- A robot's wrist tilts between the two cheeks of a fork. A reducer carries it on the right and fixes it sideways; this part carries it on the left.
- Positions are measured from the fork's middle plane.
- Tilting housing: side face at 68 mm, with a 60 mm centring recess 4 mm deep and a 34 mm opening behind it.
- Fork's cheek: from 85 to 110 mm, holding a ball bearing 60 × 95 × 18 from 88 to 106 mm.
- A cover closes the cheek at 146 mm.
- A motor's 8 mm and 5 mm cables pass through the pivot as the wrist tilts 120° either way.
- Worst load: 150 kg held 0.5 m to the left of the middle plane, which puts about 4.4 kN on this bearing.
- The bearing is put on the part first; both then go in from outside.
- Quantity: 150 a year.

The cables cross the joint on its own axis, where tilting only twists them. The pivot is therefore a thick tube with a 34 mm bore, matching the housing's opening. It is turned from 42CrMo4, and its screw holes are drilled in a jig.

One end enters the 60 mm recess with 0.04 mm of play and centres the wrist. The bearing seat is also 60 mm, with 0.012 mm of interference. A 69 mm head keeps the ring on. The seat leaves 0.5 mm beside the ring, because the reducer already fixes the wrist sideways and two fixed bearings would strain each other.

Four M6 screws run the full 48 mm length into the housing, so they can be reached from outside. On a 47 mm circle their 6.6 mm holes leave 3.2 mm of wall to the bore and to the outside.

The load acts 29 mm from the housing: 4.4 kN × 29 mm = 128 N m, about 7 MPa in the tube.

The model, in FreeCAD:

```python
"""Hollow pivot."""

import math
import FreeCAD as App
import Part
from FreeCAD import Vector

FIT = 0.012
FLOAT = 0.5
SLIP = 0.04
SCREWS = {3: (0.5, 3.4, 5.5, 2.5), 4: (0.7, 4.5, 7, 3), 5: (0.8, 5.5, 8.5, 4), 6: (1, 6.6, 10, 5), 8: (1.25, 9, 13, 6), 10: (1.5, 11, 16, 8),
          12: (1.75, 13.5, 18, 10), 16: (2, 17.5, 24, 14), 20: (2.5, 22, 30, 17), 24: (3, 25, 36, 19)}


def polar(radius, angle, about=(0, 0)):
    return (about[0] + radius * math.cos(math.radians(angle)), about[1] + radius * math.sin(math.radians(angle)))


def circle_of(count, diameter, start=0.0, about=(0, 0)):
    return [polar(diameter / 2, start + 360 * k / count, about) for k in range(count)]


def stepped(start, steps, outward, lead):
    """The line (radius, z) along steps (diameter, up to z), with a chamfer on each corner that stands out."""
    line, sizes = [], [None, *[d for d, _ in steps], None]
    for k, (d, end) in enumerate(steps):
        drops = [lead if other is None else min(lead, outward * (d - other) / 4) for other in (sizes[k], sizes[k + 2])]
        first, last = [min(c, (end - start) / 3) if c > 0.2 else 0 for c in drops]
        line += [(d / 2 - outward * first, start), (d / 2, start + first)] if first else [(d / 2, start)]
        line += [(d / 2, end - last), (d / 2 - outward * last, end)] if last else [(d / 2, end)]
        start = end
    return line


def turned(start, outside, inside, lead):
    """A turned blank along z: steps (diameter, up to z) outside and inside."""
    line = stepped(start, outside, 1, lead) + stepped(start, inside, -1, lead)[::-1]
    points = [Vector(r, 0, z) for r, z in line]
    profile = Part.Face(Part.makePolygon(points + points[:1]))
    return profile.revolve(Vector(0, 0, 0), Vector(0, 0, 1), 360)


def cleared(solid, top, depth, size, at):
    radius = SCREWS[size][1] / 2
    return solid.cut([Part.makeCylinder(radius, depth + 2, Vector(x, y, top - depth - 1)) for x, y in at])


TILT_X = 68
PIVOT_SCREWS = circle_of(4, 47, 45)

part = turned(TILT_X - 4, [(60 - SLIP, 87), (60 + FIT, 106 + FLOAT), (69, 112)], [(34, 112)], 0.5)
part = cleared(part, 112, 48, 6, PIVOT_SCREWS)

result = part
Part.show(result)
```
